A four-wheeled robot steers by driving its two sides at different speeds and turns about its rubber-tyred front axle, so its rear wheels must slip sideways. Aim for a friction of 0.3 on smooth floors, under 1.84 N a wheel. The rolling diameter is 60 mm, and nothing may stand more than 16 mm outboard of the wheel's middle plane. From that plane, the motor shaft's end lies 11.2 mm inboard and the gearbox 20.2 mm, with a ring round the shaft that stands 0.4 mm proud of it. The shaft is 5.4 mm thick with flats 3.7 mm apart and takes a 2.2 x 6.5 tapping screw from outside; torque reaches 0.08 N m. Low mass matters. Two go into each of 5,000 robots a year.

A rubber tread would grip, so the wheel is one hard moulding in polypropylene, tread included.

A solid tread would be heavy and would sink as it cools. The tread is therefore a shell 2 mm thick, joined to the inner barrel by a 1 mm wall on the outboard side and open inboard. A ring on the mould's core forms the hollow. The shell stops 14 mm inboard of the middle.

Two staggered rows of twenty grooves, 1 mm deep, leave 0.9 to 1.2 mm of wall below them, thinnest at the open end. A plain band 2 mm wide runs between the rows. The mould parts there, and the tread slopes by 0.6° to both sides, so each row leaves its own half.

The hub reaches inboard with a flatted socket 8 mm deep and stops 0.6 mm before the gearbox's ring. A 1.5 mm floor takes the screw. A thin web with six windows and six spokes ties the hub to the barrel.

The model, in CadQuery:

```python
"""Rear wheel. Rim and tread in one hard piece, with the tyre's outline: it slides sideways in a turn, which the front tyres drive."""

from math import radians, tan
import cadquery as cq

MOTOR_X = 27  # inner face of the gearboxes
TYRE_R, TYRE_W, TYRE_SHOULDER = 30, 32, 5
TREAD_DEEP, TREAD_BLOCKS, TREAD_GROOVE = 1, 20, 3
WHEEL_X = 66
RIM_R, RIM_WALL, RIM_WEB, WHEEL_DRAFT = 21, 1, 1.2, 0.6
HUB_R, HUB_BORE, HUB_SEAT, HUB_FLOOR, HUB_PLAY = 4.1, 5.4, 8, 1.5, 0.25
HARD_TREAD, HARD_WALL, HARD_OPEN = 2, 1, 14  # the rear wheels are hard, and open at this depth inboard
SPOKES, SPOKE_T, SPOKE_H, WINDOW_D, WINDOW_R = 6, 1, 6, 8, 13
TT_T = 18.8
TT_SHAFT, TT_FLAT, TT_OUT = 5.4, 3.7, 9
SHAFT_END = MOTOR_X + TT_T + TT_OUT - WHEEL_X  # from the wheel's middle


def wheel_centre(barrel):
    """Hub, web and spokes inside a barrel, whose section runs from the web's outer face round to its inner one. The axle is z, pointing outward."""
    nose, floor, web, draft = SHAFT_END - HUB_SEAT, SHAFT_END + HUB_FLOOR, RIM_WEB / 2, tan(radians(1))
    outline = [(HUB_BORE / 2, floor), (0, floor), (0, nose), (HUB_R, nose), (HUB_R - draft * nose, -web),
               *barrel[::-1], (HUB_BORE / 2 + 0.3, web)]
    section = (
        cq.Sketch()
        .face(cq.Wire.makePolygon([cq.Vector(*p) for p in outline], close=True))
        .vertices(cq.selectors.BoxSelector((0, -1, -1), (RIM_R + 1, 1, 1)))
        .fillet(0.6)
    )
    spokes = (
        cq.Workplane("XY", origin=(0, 0, web))
        .polarArray((HUB_R + RIM_R - 1) / 2, 0, 360, SPOKES)
        .rect(RIM_R - 1 - HUB_R, SPOKE_T + 0.2)
        .extrude(SPOKE_H, taper=1)
    )
    windows = (
        cq.Workplane("XY")
        .polarArray(WINDOW_R, 180 / SPOKES, 360, SPOKES)
        .circle(WINDOW_D / 2)
        .extrude(RIM_WEB, both=True)
    )
    # takes the TT shaft: 5.4 with flats 3.7 apart
    shaft = (
        cq.Sketch()
        .circle((TT_SHAFT + HUB_PLAY) / 2)
        .rect(TT_FLAT + HUB_PLAY, 2 * TT_SHAFT, mode="i")
    )
    seat = cq.Workplane("XY", origin=(0, 0, nose)).placeSketch(shaft).extrude(HUB_SEAT, taper=0.6)

    centre = cq.Workplane("XZ").placeSketch(section).revolve().union(spokes).cut(windows).cut(seat)
    mouth = centre.faces("<Z").val().innerWires()[0]
    centre = centre.newObject(mouth.Edges()).chamfer(0.4)
    return centre.cut(cq.Workplane("XY").circle(1.2).extrude(TYRE_W / 2, both=True))


WHEEL_SLOPE = tan(radians(WHEEL_DRAFT))

half, inside, slope = TYRE_W / 2, RIM_R - RIM_WALL, WHEEL_SLOPE
low, root, hollow = inside - slope * half, TYRE_R - TREAD_DEEP, TYRE_R - HARD_TREAD

tyre = [(inside, -half), (TYRE_R - slope * half, -half), (TYRE_R, 0), (TYRE_R - slope * half, half), (inside, half)]
section = (
    cq.Sketch()
    .face(cq.Wire.makePolygon([cq.Vector(*p) for p in tyre], close=True))
    .vertices(">>X[-2]")
    .fillet(TYRE_SHOULDER)
)
cavity = [(0, -half), (TYRE_R, -half), (TYRE_R, -HARD_OPEN), (hollow, -HARD_OPEN),
          (hollow - slope * TYRE_W, half - HARD_WALL), (0, half - HARD_WALL)]
room = (
    cq.Sketch()
    .face(cq.Wire.makePolygon([cq.Vector(*p) for p in cavity], close=True))
    .vertices(">Y and (not <X)")
    .fillet(TYRE_SHOULDER - HARD_WALL)
)
wheel = (
    cq.Workplane("XZ").placeSketch(section).revolve()
    .cut(cq.Workplane("XZ").placeSketch(room).revolve())
)

flare = 2 * slope * half
for s in (-1, 1):
    groove = (
        cq.Workplane("XY", origin=(0, 0, s))
        .rect(TYRE_SHOULDER, TREAD_GROOVE)
        .workplane(offset=s * half)
        .rect(TYRE_SHOULDER + flare, TREAD_GROOVE + flare)
        .loft(ruled=True)
    )
    grooves = (
        cq.Workplane("XY")
        .polarArray(root + TYRE_SHOULDER / 2, s * 90 / TREAD_BLOCKS, 360, TREAD_BLOCKS)
        .eachpoint(lambda loc: groove.val().moved(loc))
    )
    wheel = wheel.cut(grooves)

wheel = wheel.union(
    wheel_centre([(low, RIM_WEB / 2), (inside, half), (inside + HARD_WALL, half), (low + HARD_WALL, -RIM_WEB / 2)])
)

result = wheel
```
